Per robot leg, one long push rod leads from a crank high on the shin to the foot. Design the bar between its two ball ends.

The ball centres are 284 mm apart. Both rod ends are bought, with a male M8 thread. From each ball centre it is 28 mm to the face of your bar, lock nut included, and the thread reaches 12 mm into it. The rod's length must be adjustable when the foot is set level.

The drive gives 42 N m at a 42 mm crank, which is 1.0 kN. In walking, the rod's slant to the crank raises that to 1.2 kN, push and pull, at every step. There is no side load, as both ends swivel. Indoor use; 200 pieces a year.

284 mm less 28 mm at each end leaves a bar of 228 mm. It only pushes and pulls, so a plain round bar will do: drawn 7075-T6, 12 mm across, sawn to length, tapped M8 at both ends in a jig and anodised. The drawn surface stays as it is, and nothing needs turning.

The thread sets the diameter. 12 mm leaves a 2 mm wall round M8, and 1.2 kN over those 63 mm² is 19 MPa. A 10 mm bar would leave only 1 mm.

Buckling is no concern. Taken as a uniform 12 mm bar over 284 mm, it holds π² × 71,700 × 1,018 / 284² = 8.9 kN, seven times the load. The length is set by turning a rod end in or out before it is bolted on, and the lock nuts hold it.

The model, in CadQuery:

```python
"""Upper ankle rod."""

import math
import cadquery as cq

ROD_THREAD = 8
pitch, core = 1.25, 6.8
ROD_D, ROD_END, RODS = 12, 28, {"upper": 284, "lower": 223}  # ball to ball

which = "upper"
rod_length = RODS[which] - 2 * ROD_END
depth = math.ceil(12 + 1.5 * pitch)

# A thread in each end of a shaft that lies about z = 0.
result = (
    cq.Workplane("XY")
    .circle(ROD_D / 2)
    .extrude(rod_length / 2, both=True)
    .faces(">Z")
    .workplane(origin=(0, 0, 0))
    .cboreHole(core, ROD_THREAD, depth, depth + 2 * pitch)
    .faces("<Z")
    .workplane(origin=(0, 0, 0))
    .cboreHole(core, ROD_THREAD, depth, depth + 2 * pitch)
)
```
